- Connects a robot's teaching bracket to the insulated mount of a laser welding head, and carries a hand grip.
- Datum: x = 0 lies 22 mm behind the bracket's end face; y sideways, z up from the bracket's top.
- Bracket, face at x = 22: 56 wide, 30 high. Two M6 threads at y = ±16, z = −15, 14 deep. Two Ø5 dowels stand out 6 mm at (y, z) = (−22, −6) and (22, −24).
- Insulator, face at x = 74: spans y = ±55 and z = −4 to −48. Four M5 screws arrive at (−45, −12.5), (2, −12.5), (−29, −27) and (18, −27), each pulling 4 kN and reaching in at most 10 mm. Two Ø5 dowels, fixed in this part, locate it at (−45, −27) and (2, −27).
- Grip: Ø24, stands on top at x = 58, y = −41, with an M6 thread in its foot.
- Carries about 2.5 kg of welding gear. The head must return to the same place after removal.
- 400 a year.

The bracket is 56 mm wide, but the insulator's screws and the grip lie well to one side. The block therefore widens from 56 to 84 mm along a slanted flank. It is milled from 6061 flat bar, 32 mm thick, which covers the lower row of M5 threads at z = −27.

It is bolted to the bracket from the insulator's side. The M6 screws sit 34 mm deep in counterbores, so that 18 mm of block is clamped and an M6 × 30 reaches 12 mm into the bracket. The insulator then covers the heads.

The four M5 threads are 10 mm deep, twice their diameter, for the 4 kN that each must hold. Dowel holes toward the bracket slide, and those toward the insulator are a press fit, so each dowel stays with one part.

The grip's screw comes from below, with its head sunk 14 mm. The end face at y = −56 also has two Ø8 holes and one Ø4 hole, all blind.

The part in build123d (millimetres):

```python
"""Mounting block."""

import math
from functools import cache
from build123d import *

PITCH = {3: 0.5, 4: 0.7, 5: 0.8, 6: 1, 8: 1.25, 10: 1.5}
TAP_DRILL = {3: 2.5, 4: 3.3, 5: 4.2, 6: 5, 8: 6.8, 10: 8.5}
CLEARANCE = {3: 3.4, 4: 4.5, 5: 5.5, 6: 6.6, 8: 9, 10: 11}
COUNTERBORE = {3: 6.5, 4: 8, 5: 10, 6: 11}
DRILL_POINT = 140
PRESS, SLIDE = 0.01, 0.01  # on the radius: off the holes of dowels that are pressed in, and on to those of dowels that slide
BRACKET_W = 56
BRACKET_TOE = 22
BLOCK_X, BLOCK_NEAR, BLOCK_T, BLOCK_SHOULDER = 74, -56, 32, 42
GRIP_AT = (58, -41)
GRIP_SUNK = 14
TOE_SUNK = 34
TOE_SCREWS = ((-16, -15), (16, -15))  # (y, z)
PLATE_SCREWS = ((-45, -12.5), (2, -12.5), (-29, -27), (18, -27))
PLATE_THREAD = 10
MOUNT_DOWEL, MOUNT_DOWEL_DEPTH = (5, 12), 6.5  # two in each face from the bracket to the head
TOE_DOWELS = ((-22, -6), (22, -24))
BLOCK_DOWELS = ((-45, -27), (2, -27))
FLIP = Rot(180, 0, 0)


def on_face_x(x, spots, way=1):
    return [Pos(x, y, z) * Rot(0, 90 * way, 0) for y, z in spots]


def half_section(*points):
    """A turned piece's half section from (r, z) corners; a third number chamfers that corner."""
    line = []
    for k, (r, z, *size) in enumerate(points):
        here = Vector(r, z)
        neighbours = (points[k - 1], points[(k + 1) % len(points)])
        line += [here + (Vector(*n[:2]) - here).normalized() * size[0] for n in neighbours] if size else [here]
    with BuildSketch(Plane.XZ) as sketch:
        with BuildLine():
            Polyline(*line, close=True)
        make_face()
    return sketch.sketch


def point_depth(d, point=DRILL_POINT):
    return d / 2 / math.tan(math.radians(point / 2))


def pilot_depth(d, depth):
    return depth + 2 * PITCH[d]


@cache
def drilled(d, depth, above=0, point=DRILL_POINT):
    """A hole from z = 0 down, with the drill's point."""
    return revolve_alone((0, above), (d / 2, above), (d / 2, -depth), (0, -depth - point_depth(d, point)))


@cache
def tapped(d, depth):
    """A blind tapped hole with its deeper pilot."""
    core, floor = TAP_DRILL[d], pilot_depth(d, depth)
    return revolve_alone((0, 0), (d / 2, 0), (d / 2, -depth), (core / 2, -depth), (core / 2, -floor), (0, -floor - point_depth(core)))


@cache
def counterbored(d, sunk, depth, above=0):
    head, shank = COUNTERBORE[d] / 2, CLEARANCE[d] / 2
    return revolve_alone((0, above), (head, above), (head, -sunk), (shank, -sunk), (shank, -depth), (0, -depth))


def revolve_alone(*points):
    with BuildPart() as cutter:
        revolve(half_section(*points), Axis.Z)
    return cutter.part


def cut(cutter, places=(Location(),)):
    """Takes a cutter out of the piece being built, at each place."""
    with Locations(*places):
        add(cutter, mode=Mode.SUBTRACT)


def dowel_hole(pressed, point=DRILL_POINT):
    """For a dowel of the head mount."""
    return drilled(MOUNT_DOWEL[0] + (-2 * PRESS if pressed else 2 * SLIDE), MOUNT_DOWEL_DEPTH, point=point)


def block_outline():
    half = BRACKET_W / 2
    with BuildSketch() as sketch:
        with BuildLine():
            Polyline((BRACKET_TOE, -half), (BLOCK_SHOULDER, BLOCK_NEAR), (BLOCK_X, BLOCK_NEAR), (BLOCK_X, half), (BRACKET_TOE, half), close=True)
        make_face()
    return sketch.sketch


BLOCK_END_HOLES = [Pos(x, BLOCK_NEAR, -19) * Rot(90, 0, 0) for x in (50, 67)]
BLOCK_PIN_HOLE = Pos(58.5, BLOCK_NEAR, -12) * Rot(90, 0, 0)

with BuildPart() as block:
    extrude(block_outline(), -BLOCK_T)
    cut(counterbored(6, TOE_SUNK, BLOCK_X - BRACKET_TOE), on_face_x(BLOCK_X, TOE_SCREWS))
    cut(tapped(5, PLATE_THREAD), on_face_x(BLOCK_X, PLATE_SCREWS))
    cut(drilled(8, 6), BLOCK_END_HOLES)
    cut(drilled(4, 4), [BLOCK_PIN_HOLE])
    cut(dowel_hole(pressed=False), on_face_x(BRACKET_TOE, TOE_DOWELS, -1))
    cut(dowel_hole(pressed=True), on_face_x(BLOCK_X, BLOCK_DOWELS))
    cut(counterbored(6, GRIP_SUNK, BLOCK_T), [Pos(*GRIP_AT, -BLOCK_T) * FLIP])

result = block.part
```
